The outer ring of a drone motor's rotor, which holds the magnets. Heights count from the pod's middle plane.
- Magnets: 80 arcs, outside radius 49.95, from 32.6 to 52.6, every second one only to 51.6, bonded in; 150 g together. They direct their field inward and need no iron behind them.
- Rotor cap: enters from above with a pilot of radius 48.98. Five tabs, 4.4 mm wide, at radius 51.8, at 36° and every 72°, have their undersides at 50 and 2.2 mm screw holes.
- The fixed base below has a radius of 48.5 and ends at height 32.
- 4,300 rpm, 3.8 N m.
- Balance is trimmed from below on the finished motor, by adding a little mass.
- Rain, and as light as possible.
- 1,000 a year.

Since the magnets need no iron, the ring can be aluminium. The pull on it is small: 150 g at 48 mm and 450 rad/s gives a hoop force of about 233 N, and the ring's own 49 g at 52 mm adds about 82 N. Beside the notches for the cap's tabs, a wall of 1.2 × 17.5 mm carries it all; that is 15 MPa.

The cap's screws, though, need metal out to radius 54. I keep it only where it works: five lands for the screws, and between them groups of 20 grooves, 2.8 mm deep. The 100 grooves save about 28 g against a solid ring. Milled, they would take long; in a 6063-T6 extrusion they come free, and 1,000 slices a year repay the die.

Each slice is bored in one chucking, to radius 50 for the magnets and 49 for the cap's pilot, so that both run true. Notches at 50 take the tabs, with M2 threads under them. From below, each land has a pocket of 2.5 × 7.5 mm for balancing putty.

CAD program (CadQuery, mm):

```python
"""Drum."""

import math
import cadquery as cq

STACK_Z = 32.6
STACK_L = 20
STACK_TOP_Z = STACK_Z + STACK_L
DRUM_R, DRUM_Z, DRUM_TOP_Z = 54, 32.5, 54.5
POSTS, POST_ANGLE, GROOVES, GROOVE_W, GROOVE_ROOT_R, LAND_ROUND = 5, 36, 20, 1.8, 51.2, 1.8
DRUM_BORE_R, DRUM_PILOT_R, DRUM_SHOULDER_Z, DRUM_TAP = 50, 49, STACK_TOP_Z + 0.1, 7
TRIM_R, TRIM_D, TRIM_DEPTH = 52, 2.5, 7.5  # a pocket in each land takes balancing putty
TAB_CIRCLE_R = 51.8
TAB_W = 4.4
TAB_Z = 50
TAB_BLEND = 1.6
TAB_PLAY = 0.1
LEAD_IN = 0.3


def polar(r, angle, z=0):
    return cq.Vector(r * math.cos(math.radians(angle)), r * math.sin(math.radians(angle)), z)


def level(z):
    return cq.Workplane("XY", origin=(0, 0, z))


def on_circle(edge, r):
    """Whether an upright edge lies on a circle about the drum's axis."""
    c = edge.Center()
    return abs(math.hypot(c.x, c.y) - r) < 1e-3


def by_tab(edge):
    """Whether an upright edge is a corner of a screw land."""
    c = edge.Center()
    return any((cq.Vector(c.x, c.y, 0) - p).Length < TAB_W * 0.8 for p in TAB_PLACES)


TAB_PLACES = [polar(TAB_CIRCLE_R, POST_ANGLE + k * 360 / POSTS) for k in range(POSTS)]
TRIM_PLACES = [polar(TRIM_R, POST_ANGLE + k * 360 / POSTS) for k in range(POSTS)]


def drum_body():
    """The extruded outline: five groups of grooves, with a round screw land between the groups."""
    pitch, depth = 360 / POSTS / (GROOVES + 1), DRUM_R - GROOVE_ROOT_R
    height = DRUM_TOP_Z - DRUM_Z
    body = level(DRUM_Z).transformed(rotate=(0, 0, POST_ANGLE + pitch)).circle(DRUM_R).extrude(height)
    for k in range(POSTS):
        grooves = (
            level(DRUM_Z)
            .polarArray(DRUM_R, POST_ANGLE + k * 360 / POSTS + pitch, pitch, GROOVES, fill=False)
            .slot2D(2 * depth, GROOVE_W)
            .extrude(height)
        )
        body = body.cut(grooves)
    return body.edges("|Z").filter(lambda e: on_circle(e, DRUM_R) and by_tab(e)).fillet(LAND_ROUND)


def tab_room():
    """The room in the drum for the cap's pilot with its five screw tabs."""
    height = DRUM_TOP_Z - TAB_Z
    length, width = 2 * TAB_W, TAB_W + 2 * TAB_PLAY
    tabs = (
        level(TAB_Z)
        .polarArray(TAB_CIRCLE_R - TAB_W + length / 2, POST_ANGLE, 360, POSTS)
        .slot2D(length + width, width)
        .extrude(height)
    )
    return (
        level(TAB_Z)
        .transformed(rotate=(0, 0, POST_ANGLE))
        .circle(DRUM_PILOT_R)
        .extrude(height)
        .union(tabs)
        .edges("|Z")
        .filter(lambda e: on_circle(e, DRUM_PILOT_R))
        .fillet(TAB_BLEND + TAB_PLAY)
    )


bore = (
    cq.Workplane("XZ")
    .polyline([
        (0, DRUM_Z),
        (DRUM_BORE_R + LEAD_IN, DRUM_Z),
        (DRUM_BORE_R, DRUM_Z + LEAD_IN),
        (DRUM_BORE_R, DRUM_SHOULDER_Z),
        (DRUM_PILOT_R, DRUM_SHOULDER_Z),
        (DRUM_PILOT_R, DRUM_TOP_Z - LEAD_IN),
        (DRUM_PILOT_R + LEAD_IN, DRUM_TOP_Z),
        (0, DRUM_TOP_Z),
    ])
    .close()
    .revolve(360, (0, 0, 0), (0, 1, 0))
)

drum = drum_body().cut(bore).cut(tab_room())
drum = drum.cut(level(TAB_Z).pushPoints(TAB_PLACES).circle(2 / 2).extrude(-DRUM_TAP))  # M2
drum = drum.cut(level(DRUM_Z).pushPoints(TRIM_PLACES).circle(TRIM_D / 2).extrude(TRIM_DEPTH))

result = drum
```
